- Closes the valve bore of an air tool's aluminium housing from below, and carries the speed regulator.
- Heights are from the housing's seat face, up into the tool. The housing has a 17.5 mm counterbore from −4 (its outside) to 0, an O-ring bore of 14.4 mm from 0 to 2.4, and an M14 × 1 thread from 2.4 to 11.
- A 12 × 1.5 O-ring seals the screw in that bore.
- The regulator's 12.96 mm shoulder rests on the screw at 9.5. Its 7.9 mm stub reaches down to 1.7 and has a screwdriver slot in its end, which must stay reachable.
- A 7.8 × 1.9 O-ring round the stub seals it and holds the setting by friction.
- Load: 7 bar on the 14.4 mm bore plus up to 15 N from a spring, about 130 N.
- Tightened to 8 N·m with an 8 mm hexagon key. The housing is round, 38 mm across, and at most 0.5 mm may stand out of it.
- 5,000 a year.

The screw has to hold pressure, guide the stub and let a screwdriver through, so it is a hollow plug turned from 11SMnPb30 and blackened.

The 17 × 2.2 mm head sits in the counterbore, and its rim stands less than 0.1 mm out of the housing's round. Behind it, a 12 mm undercut holds the outer O-ring with (1.5 − 1.2) / 1.5 = 20% squeeze. The thread ends at 9.5, where the regulator's shoulder rests.

The stub's O-ring lies in an 11 mm pocket: (1.9 − 1.55) / 1.9 = 18% squeeze, enough to seal and to rub. The ring is 11.6 mm across, so a 20° lead-in, 1.1 mm long, opens the pocket to 11.8 mm. Tumbling takes off the sharp edges that would cut it.

An 8 mm bore guides the stub over 4.3 mm. The broached socket is 3.5 mm deep and stops 0.4 mm short of the stub, so the key can't press on it. The wall between pocket and thread root is 0.9 mm, and the lead-in thins it to 0.5 mm at the tip.

The part in OpenSCAD (millimetres):

```openscad
// Valve screw. z runs up from the axis of the housing's round; the housing's seat face is at z = -15.

$fn = 96;
eps = 0.01;

CUP_Z = -5.5;
CUP_STUB_D = 8;
// pocket for the O-ring round the regulator's stub
CUP_GLAND = 11;
CUP_GLAND_L = 2.4;
// the pocket's lead-in, to ISO 3601-2; its mouth is wider than the ring
CUP_LEAD_ANGLE = 20;
CUP_LEAD_L = 1.1;
PLUG_THREAD = 14;  // M14x1
PLUG_D = 17;
PLUG_SEAT_Z = -15;
PLUG_END_Z = -17.2;
// the screw takes an 8 mm hexagon key; a screwdriver reaches the regulator through it
SOCKET = 8.08;
SOCKET_L = 3.5;
NECK_GLAND = 2.2;  // width of the undercut that holds an O-ring behind a thread
HEAD_CHAMFER = 0.3;
THREAD_CHAMFER = 0.6;

GLAND_Z = CUP_Z - CUP_LEAD_L - CUP_GLAND_L;  // floor of the pocket
MOUTH_R = CUP_GLAND / 2 + CUP_LEAD_L * tan(CUP_LEAD_ANGLE);

// Half section (r, z): up the outside, then down the bore
PROFILE = [
    [PLUG_D / 2 - HEAD_CHAMFER, PLUG_END_Z],
    [PLUG_D / 2, PLUG_END_Z + HEAD_CHAMFER],
    [PLUG_D / 2, PLUG_SEAT_Z - HEAD_CHAMFER],
    [PLUG_D / 2 - HEAD_CHAMFER, PLUG_SEAT_Z],
    [PLUG_THREAD / 2 - 1, PLUG_SEAT_Z],
    [PLUG_THREAD / 2 - 1, PLUG_SEAT_Z + NECK_GLAND],
    [PLUG_THREAD / 2, PLUG_SEAT_Z + NECK_GLAND],
    [PLUG_THREAD / 2, CUP_Z - THREAD_CHAMFER],
    [PLUG_THREAD / 2 - THREAD_CHAMFER, CUP_Z],
    [MOUTH_R, CUP_Z],
    [CUP_GLAND / 2, CUP_Z - CUP_LEAD_L],
    [CUP_GLAND / 2, GLAND_Z],
    [CUP_STUB_D / 2, GLAND_Z],
    [CUP_STUB_D / 2, PLUG_END_Z],
];

module screw() {
    rotate_extrude()
        polygon(PROFILE);
}

module socket() {
    translate([0, 0, PLUG_END_Z - eps])
        cylinder(d = SOCKET / cos(30), h = SOCKET_L + eps, $fn = 6);
}

difference() {
    screw();
    socket();
}
```
